In a robot's forearm joint, three 4 mm cable bundles pass through the middle of a motor that spins at up to 6,000 rpm. They must never touch the rotor. Design the guard between them.

The datum is the gear's output face, positive toward the forearm.
- 0 to +10 mm: the aluminium hub that turns with the forearm, with a plain 14.32 mm bore.
- −50 to −100 mm: the rotor, bore 16 mm.
- −103.5 mm: the rear face of the encoder board, hole 17 mm.
- −120 mm: the cables begin to bend away.

Cables may press sideways on the free end with 5 N. The joint turns ±190°, and there's some grease about. Six a year.

The guard can only be held at the hub, so it's a thin tube cantilevered through the motor. I use stainless 304 tube, 14.29 mm outside with a 0.8 mm wall, sawn to 116 mm and deburred. It's bonded into the hub's bore with retaining compound, and so turns with the forearm, while the cables twist inside it.

From the hub's outer face it reaches to −106 mm, 2.5 mm past the encoder board and well short of the cables' bend. The 12.7 mm bore takes three 4 mm bundles, which together need 8.6 mm.

Clearance to the rotor is 0.86 mm all round. The 5 N push bends the end by about 0.01 mm. Play in the bond matters more: 0.03 mm over 10 mm of length can tilt the far end by 0.33 mm. That still leaves half a millimetre, but only if the tube is true to size. Stock tube may be 0.13 mm over or under, and an undersized one, with 0.16 mm of play, could tilt by 1.8 mm and rub on the rotor. So measure each tube. If it's too big for the bore, polish its whole length down to 14.29 mm, because it slides in through the hub. Whatever its size, hold its far end true to the hub's axis within 0.3 mm until the compound has set. That keeps the half millimetre.

The part in build123d (millimetres):

```python
"""Forearm cable sleeve. z = 0 is the hub's outer face, 10 mm forward of the gear's output face."""

from build123d import *

J4_SLEEVE = (14.287, 0.8, 116)
EX, EY, EZ = Vector(1, 0, 0), Vector(0, 1, 0), Vector(0, 0, 1)
CUT = Mode.SUBTRACT


def across(axis, level):
    """The sketch plane square to an axis: (y, z) for x, (x, z) for y, (x, y) for z."""
    return {"x": Plane.YZ.offset(level), "y": Plane.XZ.offset(-level), "z": Plane.XY.offset(level)}[axis]


def prism(face, axis, start, end, mode=Mode.ADD):
    way = {"x": EX, "y": EY, "z": EZ}[axis]
    extrude(across(axis, min(start, end)) * face, abs(end - start), dir=way, mode=mode)


def disc(d, z0, z1, bore=0, mode=Mode.ADD):
    with BuildSketch() as sketch:
        Circle(d / 2)
        if bore:
            Circle(bore / 2, mode=CUT)
    prism(sketch.face(), "z", z0, z1, mode)


with BuildPart() as part:
    disc(J4_SLEEVE[0], -J4_SLEEVE[2], 0, J4_SLEEVE[0] - 2 * J4_SLEEVE[1])

result = part.part
```
